A hoist's rope sheaves each turn on a stub axle that stands out from one side of a steel cheek. Design that axle.

- Cheek: 12.7 mm thick, with a reamed 16 mm hole. The back takes an M10 bolt on a washer 25 across and 4 thick.
- Bearing: 6204 (20 x 47 x 14), its inner ring starting 4 mm from the cheek so that the sheave runs clear. It is held by a 20 x 1.2 shaft circlip.
- Load: a rope turned through 180° pulls with 1.93 kN in normal service, and 3.9 kN if the second rope fails. The rope runs 12 mm from the cheek.
- The axle mustn't spin while its bolt is tightened. Only its free end can then be reached.
- Six per robot, 1,800 a year.

Everything here is round and on one axis, so the pin is turned from C45 bar in one piece.

A 16 mm spigot locates it in the cheek. The spigot is 12 mm long in a 12.7 mm plate, so the washer pulls on the cheek and not on the pin's end. A 27 mm collar, 4 mm thick, bears on the cheek and spaces the bearing, touching only its inner ring. Then come the 20 mm seat, 14 long, and the circlip's groove, 19 across and 1.3 wide.

The M10 thread runs in from the spigot's end. A 10 mm hexagon socket in the free end takes a key that holds the pin while the bolt is driven.

With one rope gone, 3,900 N acts 12 mm from the cheek. On the spigot, 16 mm with a 10 mm bore, that is 46,800 / 341 = 137 MPa, before counting the help of the clamped collar.

The part in CadQuery (millimetres):

```python
"""Sheave pin. z = 0 bears on the cheek; the spigot, with its thread inside, points to -z. A key in the other end holds it while its bolt is driven."""

import cadquery as cq

SHEAVE_BEARING = (20, 47, 14)
SHEAVE_COLLAR = (27, 4)

PIN_SPIGOT, PIN_THREAD, PIN_SOCKET, SEAT_GROOVE = (16, 12), 10, (10, 8), (19, 1.3)  # circlip DIN 471 20 x 1.2

seat, collar, clip = SHEAVE_BEARING[0] / 2, SHEAVE_COLLAR[0] / 2, SHEAVE_COLLAR[1] + SHEAVE_BEARING[2]
r, end, groove, lip = PIN_SPIGOT[0] / 2 - 0.02, -PIN_SPIGOT[1], SEAT_GROOVE[0] / 2, clip + SEAT_GROOVE[1]

hexagon = (
    cq.Workplane("XY", origin=(0, 0, clip + 3.5 - PIN_SOCKET[1]))
    .transformed(rotate=(0, 0, 30))
    .polygon(6, PIN_SOCKET[0] + 0.1, circumscribed=True)
    .extrude(PIN_SOCKET[1])
)

pin = (
    cq.Workplane("XZ")
    .polyline([(0, end), (r - 0.5, end), (r, end + 0.5), (r, 0), (collar, 0), (collar, SHEAVE_COLLAR[1]),
               (seat, SHEAVE_COLLAR[1]), (seat, clip), (groove, clip), (groove, lip), (seat, lip), (seat, clip + 3), (seat - 0.5, clip + 3.5), (0, clip + 3.5)])
    .close()
    .revolve(360, (0, 0, 0), (0, 1, 0))
    .faces(">Z").workplane(origin=(0, 0, 0))
    .hole(PIN_THREAD)
    .cut(hexagon)
)

result = pin
```
